Solvent enters a chromatograph through this part on the rear panel. Two solenoid valves behind it each choose between two bottles and feed one pump.

Datum: centre of a panel window 32 mm wide and 39 mm high, seen from behind.

- Valves: flat faces of 30.5 x 18 mm, level with the panel's outer face, centred 10 mm above and below. Each has its outlet in the middle and inlets 7 mm to either side. M3 screws reach 6 mm beyond the face, 12 mm left and 5.5 mm up, and 12 mm right and 5.5 mm down from each valve's centre.
- Panel: M3 nuts 5 mm left, 24.5 mm up and down.
- Four bottle tubes with 1/4-28 flat-bottom nuts, heads 9.5 mm; two pump tubes with 5/16-24 nuts, heads 10.5 mm. Tightening takes 0.4 N m.
- Each pump draws up to 390 mL/min; static head 0.1 bar.
- Water, ethanol, methanol, hexane, ethyl acetate, dichloromethane.
- A drain hole starts 22 mm to the right.
- Yearly need: 600.

Six tubes must reach valve ports only 7 mm apart, yet a 9.5 mm nut head beside a 10.5 mm one needs 10 mm between centres. So the pump ports go straight in at the middle, and the bottle ports sit on 45° bevels, where the nuts spread apart.

From each bottle port one straight 2 mm drilling meets a short 2.5 mm hole under the valve's inlet. No passage needs a plug. At 390 mL/min the 2 mm drilling sees 6.5 mL/s over 3.1 mm², about 2 m/s.

The block is milled from PEEK, which none of the solvents dissolves, though dichloromethane swells it, and which holds the threads for nuts and valve screws. The slanted ports are cut on an angle plate.

It is 38 mm wide, which covers the window by 3 mm on each side and stays 3 mm short of the drain hole. At 57 mm high it laps the panel by 9 mm above and below, where the two M3 holes go. It is 18 mm deep.

The part in build123d (millimetres):

```python
"""Inlet block."""

from build123d import *

Z = Vector(0, 0, 1)
CUT = Mode.SUBTRACT
THREADS = {3: (0.5, 2.5), 4: (0.7, 3.3), 4.83: (0.794, 4.1), 5: (0.8, 4.2), 6: (1, 5), 6.35: (0.907, 5.5), 7.94: (1.058, 6.9), 10: (1, 9), 16: (1, 15)}
CLEAR = {3: 3.4, 4: 4.5, 5: 5.5}
PORT = 6.35
WIDE_PORT = 7.94
PORT_DEPTH = 8
BLOCK_W = 38
BLOCK_H = 57
BLOCK_D = 18
BLOCK_BEVEL = 8
BLOCK_ROWS, BLOCK_SCREWS, SELECTOR_PITCH, SELECTOR_SCREWS = (10, -10), [(-5, 24.5), (-5, -24.5)], 7, [(-12, -5.5), (12, 5.5)]


def rods(points, way, d, length, mode=Mode.ADD):
    with Locations([Plane(Vector(p), z_dir=way).location for p in points]):
        Cylinder(d / 2, length, align=(Align.CENTER, Align.CENTER, Align.MIN), mode=mode)


def holes(points, way, *steps):
    """Holes from the points along a way; each step is a diameter and a depth."""
    for d, depth in steps:
        rods(points, way, d, depth, CUT)


def tapped(points, way, size, depth):
    pitch, core = THREADS[size]
    holes(points, way, (size, depth), (core, depth + 3 * pitch))


def ports(points, way, passage, size=PORT, depth=PORT_DEPTH):
    """Flat-bottom tube ports, with the passage beyond."""
    pitch, core = THREADS[size]
    holes(points, way, (size, round(depth - 1.65 * pitch, 1)), (core, depth), passage)


def prism(plane, points, length, mode=Mode.ADD, r=0):
    with BuildSketch(plane) as outline:
        Polygon(*points, align=None)
        if r:
            fillet(outline.vertices(), r)
    extrude(outline.sketch, length, dir=plane.z_dir, mode=mode)


w, side = BLOCK_W / 2, BLOCK_D - BLOCK_BEVEL
with BuildPart() as body:
    prism(Plane.XZ.offset(-BLOCK_H / 2), [(-w, 0), (w, 0), (w, side), (w - BLOCK_BEVEL, BLOCK_D), (BLOCK_BEVEL - w, BLOCK_D), (-w, side)], BLOCK_H)
    ports([(0, row, BLOCK_D) for row in BLOCK_ROWS], -Z, (2.5, BLOCK_D), WIDE_PORT)
    for s in (-1, 1):  # each inlet ends beside its outlet, under the selector valve
        ports([(s * (w - BLOCK_BEVEL / 2), row, BLOCK_D - BLOCK_BEVEL / 2) for row in BLOCK_ROWS], (-s, 0, -1), (2, 11.5))
        holes([(s * SELECTOR_PITCH, row, 0) for row in BLOCK_ROWS], Z, (2.5, 6.5))
    tapped([(a, row - b, 0) for row in BLOCK_ROWS for a, b in SELECTOR_SCREWS], Z, 3, 7)
    holes([(*p, BLOCK_D) for p in BLOCK_SCREWS], -Z, (6, 1), (CLEAR[3], BLOCK_D))

result = body.part
```
